- Needed: an open-backed box on the rear of a servo motor, where its cables are plugged in. 3,000 a year.
- Datum: the outside of the floor, z positive to the rear; y up from the shaft.
- Motor end face: 104 across, at z -3.5, with three M5 threads on a 73 circle from 90°. Four flutes cut its edge to 47.5 from the shaft's axis. A 5 mm sponge gasket between wants 30% squeeze.
- A resolver with clamps, 73 across, stands through the floor; its end screw reaches z 25.
- Three cable glands, M20 x 1.5, hexagon 22, point forward. They must clear the barrel (radius 56.5), and their 13 mm cables the flange, whose top is at y 64.
- A plug bracket needs two M3 threads at (0, 51) and (0, 59), at z 9.
- Lid: four M5 screws and a gasket.
- Room: 125 up, 72 down and to each side.
- Box and cable screens are earthed through the motor. The box is painted. IP54.

The box is cast in A356 with its open side up. Its sides draft 2°, the wall is 3 and the floor 4.5. Only the rim, screw seats, holes and threads are machined.

Three feet, 9 across and 3.5 high, surround the M5 holes. They stop the 5 mm gasket at 30% squeeze and make the earth contact. Their ends, the gland threads and the rim are masked from paint, or box, screens and lid lose their earth. The mouth is 88 wide, so the resolver and its clamps stand free, with three ears left for the screws. Beside the motor's flutes the gasket keeps a land of 3.5.

The glands sit at y 76, 88 and 76, spaced 33 sideways. There the lower cables pass more than 5 mm above the flange, and the hexagons' corners stay about 10 mm apart. Pads thicken the floor to 6, four turns of thread.

The outline is round below, close to the motor, and arched above over the glands. It is 28.7 deep, which covers the resolver's end screw. Four bosses of 11.5 take the lid's screws, and a pad rises to z 9 for the bracket.

The part in build123d (millimetres):

```python
"""Connection box."""

from functools import cache
from math import cos, hypot, radians, sin, sqrt, tan
from build123d import *

CLEAR = {3: 3.4, 4: 4.5, 5: 5.5, 8: 9}
PITCH = {3: 0.5, 4: 0.7, 5: 0.8, 20: 1.5}
REAR_END_X = 125
BOX_X, BOX_DEPTH, BOX_W, BOX_SHOULDER, BOX_TOP, BOX_CORNER, BOX_EDGE = 128.5, 28.7, 108, 84, 107, 7, 2.5
BOX_DRAFT, BOX_WALL, BOX_FLOOR = 2, 3, 4.5
BOX_SEAT_D, BOX_SEAT = 11, 3.5  # spot-faced for the washers
BOX_MOUTH_D, BOX_CIRCLE, BOX_EAR_D, BOX_FOOT_D = 88, 73, 19, 9  # three M5
GLANDS = [(-33, 76), (0, 88), (33, 76)]
GLAND_THREAD = 20
GLAND_PAD_D = 26
GLAND_PAD_T = 6
LID_SCREWS = [(side * x, y) for side in (-1, 1) for x, y in ((48, 46), (41.5, -24))]
LID_BOSS_D = 11.5
LID_THREAD = 12
RIM_GROWTH = BOX_DEPTH * tan(radians(BOX_DRAFT))
BRACKET_SCREWS, BRACKET_PAD_W, BRACKET_PAD_T, BRACKET_THREAD = [(0, 51), (0, 59)], 8, 9, 5.4  # two M3 in a pad on the box's floor
BASE = (Align.CENTER, Align.CENTER, Align.MIN)


def polar(radius, angle):
    return radius * cos(radians(angle)), radius * sin(radians(angle))


def circle_of(diameter, count, first):
    return [polar(diameter / 2, first + k * 360 / count) for k in range(count)]


BOX_SCREWS = circle_of(BOX_CIRCLE, 3, 90)


def level(z):
    return Plane.XY.offset(z)


def half_section(points):
    """A half section to revolve about Z. Points are (diameter, z) or (diameter, z, corner radius)."""
    with BuildSketch(Plane.XZ) as section:
        Polygon(*[(p[0] / 2, p[1]) for p in points], align=None)
        for d, z, radius in (p for p in points if len(p) == 3):
            fillet(section.vertices().sort_by_distance((d / 2, z, 0))[0], radius)
    return section.sketch


def drilling(d, depth, thread=None, thread_depth=0):
    """What a drill takes out below z = 0, with its point; a thread is plain, at its major diameter."""
    mouth = [(thread, 0), (thread, -thread_depth), (d, -thread_depth)] if thread else [(d, 0)]
    with BuildPart() as hole:
        revolve(half_section([(0, 0), *mouth, (d, -depth), (0, -depth - d / 2 * tan(radians(20)))]), Axis.Z)
    return hole.part


def tapping(thread, depth):
    return drilling(thread - PITCH[thread], depth + 3 * PITCH[thread], thread, depth)


def box_outline(grow):
    """Round about the shaft below, straight at the sides, arched over the glands."""
    half, rise = BOX_W / 2, BOX_TOP - BOX_SHOULDER
    arch = (half ** 2 + rise ** 2) / (2 * rise)
    w = half + grow
    shoulder = BOX_TOP - arch + sqrt((arch + grow) ** 2 - w ** 2)
    with BuildSketch() as outline:
        with BuildLine():
            Line((w, 0), (w, shoulder))
            ThreePointArc((w, shoulder), (0, BOX_TOP + grow), (-w, shoulder))
            Line((-w, shoulder), (-w, 0))
            ThreePointArc((-w, 0), (0, -w), (w, 0))
        make_face()
        fillet(outline.vertices().group_by(Axis.Y)[-1], BOX_CORNER + grow)
    return outline.sketch


def box_inside(grow, boss_d):
    """The outline less a boss for each lid screw."""
    with BuildSketch() as inside:
        add(box_outline(grow))
        before = inside.vertices()
        with Locations(*LID_SCREWS):
            Circle(boss_d / 2, mode=Mode.SUBTRACT)
        fillet([v for v in inside.vertices() if min(v.distance_to(u) for u in before) > 0.01 and not inside.sketch.is_inside(Vector(v) * 1.002)
                and v.distance_to(box_outline(grow).wire()) < 0.01], 3)
    return inside.sketch


def box_mouth():
    """The opening over the resolver, with an ear for each screw."""
    with BuildSketch() as mouth:
        Circle(BOX_MOUTH_D / 2)
        with PolarLocations(BOX_CIRCLE / 2 + BOX_EAR_D / 2, 3, 90):
            SlotCenterToCenter(BOX_EAR_D, BOX_EAR_D, mode=Mode.SUBTRACT)
        fillet(mouth.vertices().filter_by(lambda v: abs(v.Y) > 1 and hypot(v.X, v.Y) > BOX_MOUTH_D / 2 - 0.1), 2)
    return mouth.sketch


@cache
def box_casting(stock=0):
    """The box as cast, with stock on its rim."""
    foot, rim, more = BOX_X - REAR_END_X, BOX_DEPTH + stock, stock * tan(radians(BOX_DRAFT))
    with BuildPart() as room:
        extrude(level(rim) * box_inside(RIM_GROWTH - BOX_WALL + more, LID_BOSS_D - 2 * more), amount=BOX_FLOOR - rim, taper=BOX_DRAFT)
        fillet(room.faces().sort_by(Axis.Z)[0].edges(), 1)
    with BuildPart() as box:
        extrude(level(rim) * box_outline(RIM_GROWTH + more), amount=-rim, taper=BOX_DRAFT)
        fillet(box.faces().sort_by(Axis.Z)[0].edges(), BOX_EDGE)
        add(room.part, mode=Mode.SUBTRACT)
        with Locations(*[(x, y, BOX_FLOOR) for x, y in GLANDS]):
            Cone(GLAND_PAD_D / 2 + 1, GLAND_PAD_D / 2, GLAND_PAD_T - BOX_FLOOR, align=BASE)
        fillet(box.edges().filter_by(GeomType.CIRCLE).filter_by(lambda e: abs(e.radius - GLAND_PAD_D / 2 - 1) < 0.01), 0.8)
        with BuildSketch(level(BRACKET_PAD_T)):
            with Locations((0, (BRACKET_SCREWS[0][1] + BRACKET_SCREWS[1][1]) / 2)):
                SlotCenterToCenter(BRACKET_SCREWS[1][1] - BRACKET_SCREWS[0][1], BRACKET_PAD_W, rotation=90)
        extrude(amount=BOX_FLOOR - BRACKET_PAD_T, taper=-2 * BOX_DRAFT)
        fillet(box.edges(Select.LAST).group_by(Axis.Z)[0], 0.8)
        extrude(level(BOX_FLOOR) * box_mouth(), amount=-BOX_FLOOR, taper=2 * BOX_DRAFT, mode=Mode.SUBTRACT)
        with Locations(*[(x, y, -foot) for x, y in BOX_SCREWS]):  # the feet set the gasket's squeeze and earth the box
            Cone(BOX_FOOT_D / 2 - 0.25, BOX_FOOT_D / 2, foot, align=BASE)
        fillet(box.edges().filter_by(GeomType.CIRCLE).filter_by(lambda e: e.is_closed and abs(e.radius - BOX_FOOT_D / 2) < 0.01), 0.8)
    return box.part


@cache
def make_connection_box():
    with BuildPart() as box:
        add(box_casting())
        for d, places in ((CLEAR[5], BOX_SCREWS), (GLAND_THREAD, GLANDS)):
            with Locations(*places):
                Hole(d / 2)
        with Locations(*[(x, y, BOX_SEAT) for x, y in BOX_SCREWS]):
            Cylinder(BOX_SEAT_D / 2, BOX_DEPTH, align=BASE, mode=Mode.SUBTRACT)
        with Locations(*[(x, y, BOX_DEPTH) for x, y in LID_SCREWS]):
            add(tapping(5, LID_THREAD), mode=Mode.SUBTRACT)
        with Locations(*[(x, y, BRACKET_PAD_T) for x, y in BRACKET_SCREWS]):
            add(tapping(3, BRACKET_THREAD), mode=Mode.SUBTRACT)
    return box.part


result = make_connection_box()
```
